Please close a hole in the steel tool rail of a float unit. Greased surfaces lie below it, and dust must stay out when the tool is off.

The datum is the floor of an 8 mm round recess, with z toward the tool. The recess is 3 mm deep, and its lowest 0.6 mm widens to 8.4 mm. A 5 mm hole goes on down from the floor. A steel ball below rises to z -0.5 and must not be touched. The tool plate lies flat at z 3.

There is no pressure and no working load, but the part must stay in at 5 to 60 °C and with the unit in any position. It is pushed in once, by hand press, from the tool side. We need 1,500 a year.

With no load to carry, a plastic disc that holds itself is enough. Acetal springs back after being pushed in, withstands grease and turns cleanly from rod. At 1,500 a year it needs no mould.

The disc is 8.08 mm across, a press fit with 1 % of strain in the 8 mm recess. Friction alone could relax with time, so the lowest 0.5 mm is a barb of 8.26 mm. It is squeezed by about 3 % on the way in and opens into the 8.4 mm relief. A 0.3 mm chamfer starts it in the recess.

The flat underside rests on the floor round the 5 mm hole and stays 0.5 mm above the ball. At 1.2 mm thick, the disc ends 1.8 mm below the tool plate.

The model, in CadQuery:

```python
"""Front cover."""

import cadquery as cq

LEAD_IN = 0.3
RECESS_D = 8
FRONT_COVER_T = 1.2
FRONT_COVER_D = RECESS_D + 0.08  # press fit, 1 % of strain
BARB = (8.26, 0.5)  # diameter, height

cover = (
    cq.Workplane("XY")
    .circle(FRONT_COVER_D / 2)
    .extrude(FRONT_COVER_T)
    .union(cq.Workplane("XY").circle(BARB[0] / 2).extrude(BARB[1]))
    .faces("<Z")
    .edges()
    .chamfer(LEAD_IN)
)

result = cover
```
